An air cylinder needs its rear end closed, with an air inlet and a stop for the returning piston. All positions are measured from the shoulder where the tube ends.
- Tube: 38.1 mm bore, its mouth opened to 38.7 mm over 0.8 mm before rolling, 39.6 mm outside; its last 2.7 mm is rolled in to 36.1 mm inside after assembly, followed by a 60° flank
- Tube seal: O-ring 35.5 × 1.5 mm
- Piston: flat hub 26 mm across, stopping 9.5 mm inside the tube; the rod's end stands 0.1 mm proud at its middle, within 9 mm
- Air must reach the whole piston face from the first moment
- Inlet: 1/8 NPT on the axis, facing rearward; fittings reach 7 mm deep
- Rear face: 12 mm outside the shoulder, set by the cylinder's length
- 17.2 bar, pushing the cap off with 1,961 N
- Low weight matters; 3,000 are needed a year

With the inlet on the axis, the cap is a lathe part apart from one milled slot. 6061-T6 bar keeps it light and threads well.

The full 39.6 mm diameter is kept for only 5.5 mm behind the shoulder. A 22.2 mm boss carries on for the other 6.5 mm, which is enough metal round a port 11 mm wide at its mouth. The tapered thread runs 9 mm deep, 2 mm past the deepest fitting.

Inside, a 38.05 mm spigot reaches 9.5 mm into the tube and stops the piston with its end face. The groove for the rolled tube lies against the shoulder, and the O-ring sits inboard of it, so the joint itself stays dry of pressure. A recess 20 mm across and 7 mm deep clears the rod's end and spreads the air. The slot across the face is 33 mm long, so it passes 3.5 mm beyond the 26 mm hub on each side.

The part in CadQuery (millimetres):

```python
"""Rear cap. Origin: the middle of the shoulder that the tube stops on."""

import math
import cadquery as cq

INCH = 25.4
BORE = 1.5 * INCH
BODY_D = 39.6
CORNER = 1.2  # chamfer on the flange's rear edge
LEAD = 0.5  # lead-in of spigot and recess, and the boss's chamfer
PORT_D = 10.24
PORT_TAPER = 1 / 16  # on the diameter
PORT_DRILL = 8.7
PORT_DEPTH = 9
PORT_MOUTH = 11
NECK_DEPTH = 1
NECK_LAND = 2.7
NECK_ANGLE = 60  # the full wall hooks behind this flank, and holds four times the thrust at the highest pressure
NECK_ROOT_R, NECK_CREST_R = 1.1, 0.5  # on the tube's inner side
SHOULDER_EDGE = 0.1  # leaves a flat ring 0.35 wide under the straight tube's end, which sets the stroke
NECK_D = BORE - 2 * NECK_DEPTH
SPIGOT_D, SPIGOT_L = BORE - 0.05, 9.5
SPIGOT_LEAD_L = 1.2
ORING_AT = 5.8  # from the shoulder
ORING_GROOVE_D, ORING_GROOVE_W = 35.7, 2
SLOT_L, SLOT_W, SLOT_DEPTH = 33, 4, 1.5  # lets air past the piston's hub
FLANGE_L = 5.5
BOSS_D, BOSS_L = 22.2, 6.5
RECESS_D, RECESS_L = 20, 7  # clears the rod's staked end, and spreads the air


def ramp(small_d, large_d, angle):
    """The length of a cone between two diameters, whose side stands at that angle to the axis."""
    return (large_d - small_d) / 2 / math.tan(math.radians(angle))


def neck_flank(d):
    """How far from a cap's shoulder the flank of the rolling groove reaches the diameter d."""
    return NECK_LAND + ramp(NECK_D, d, NECK_ANGLE)


SPIGOT_OUTLINE = [
    (SPIGOT_L, SPIGOT_D / 2 - LEAD),
    (SPIGOT_L - SPIGOT_LEAD_L, SPIGOT_D / 2),
    (neck_flank(SPIGOT_D), SPIGOT_D / 2, NECK_CREST_R),
    (NECK_LAND, NECK_D / 2, NECK_ROOT_R),
    (0, NECK_D / 2),
]


def turned(corners):
    """A round piece about the X axis, from its half section; a corner's third number is its fillet radius."""
    points = [corner[:2] for corner in corners]
    sketch = cq.Sketch().polygon(points + points[:1])
    for x, r, radius in (corner for corner in corners if len(corner) == 3):
        sketch.reset().vertices(cq.selectors.NearestToPointSelector((x, r, 0))).fillet(radius)
    return cq.Workplane("XY").placeSketch(sketch.reset()).revolve(360, (0, 0, 0), (1, 0, 0))


def band(x0, x1, d0, d1):
    """A groove, bore or step, from x0 to x1 and between two diameters."""
    return turned([(x0, d0 / 2), (x1, d0 / 2), (x1, d1 / 2), (x0, d1 / 2)])


def port(x, through):
    """The room of a 1/8 NPT port, from its mouth at x toward +X: drilling, tapered thread and countersink."""
    mouth, inward = cq.Vector(x, 0, 0), cq.Vector(1, 0, 0)
    drilling = cq.Solid.makeCylinder(PORT_DRILL / 2, through, mouth, inward)
    thread = cq.Solid.makeCone(PORT_D / 2, (PORT_D - PORT_TAPER * PORT_DEPTH) / 2, PORT_DEPTH, mouth, inward)
    countersink = cq.Solid.makeCone(PORT_MOUTH / 2, PORT_DRILL / 2, (PORT_MOUTH - PORT_DRILL) / 2, mouth, inward)
    return cq.Workplane(obj=drilling).union(cq.Workplane(obj=thread)).union(cq.Workplane(obj=countersink))


rear = -FLANGE_L - BOSS_L
cap = turned([
    (SPIGOT_L, 0),
    *SPIGOT_OUTLINE,
    (0, BODY_D / 2 - SHOULDER_EDGE),
    (-SHOULDER_EDGE, BODY_D / 2),
    (-FLANGE_L + CORNER, BODY_D / 2),
    (-FLANGE_L, BODY_D / 2 - CORNER),
    (-FLANGE_L, BOSS_D / 2),
    (rear + LEAD, BOSS_D / 2),
    (rear, BOSS_D / 2 - LEAD),
    (rear, 0),
])

# O-ring groove and air slot
cap = cap.cut(band(ORING_AT - ORING_GROOVE_W / 2, ORING_AT + ORING_GROOVE_W / 2, ORING_GROOVE_D, BODY_D))
slot = cq.Workplane("YZ", origin=(SPIGOT_L, 0, 0)).slot2D(SLOT_L, SLOT_W).extrude(-SLOT_DEPTH)
cap = cap.cut(slot)

floor = SPIGOT_L - RECESS_L
recess = [(floor, 0), (floor, RECESS_D / 2), (SPIGOT_L - LEAD, RECESS_D / 2), (SPIGOT_L, RECESS_D / 2 + LEAD), (SPIGOT_L, 0)]
cap = cap.cut(turned(recess))

# Rear port, in the middle of the boss
cap = cap.cut(port(rear, SPIGOT_L - rear))

result = cap
```
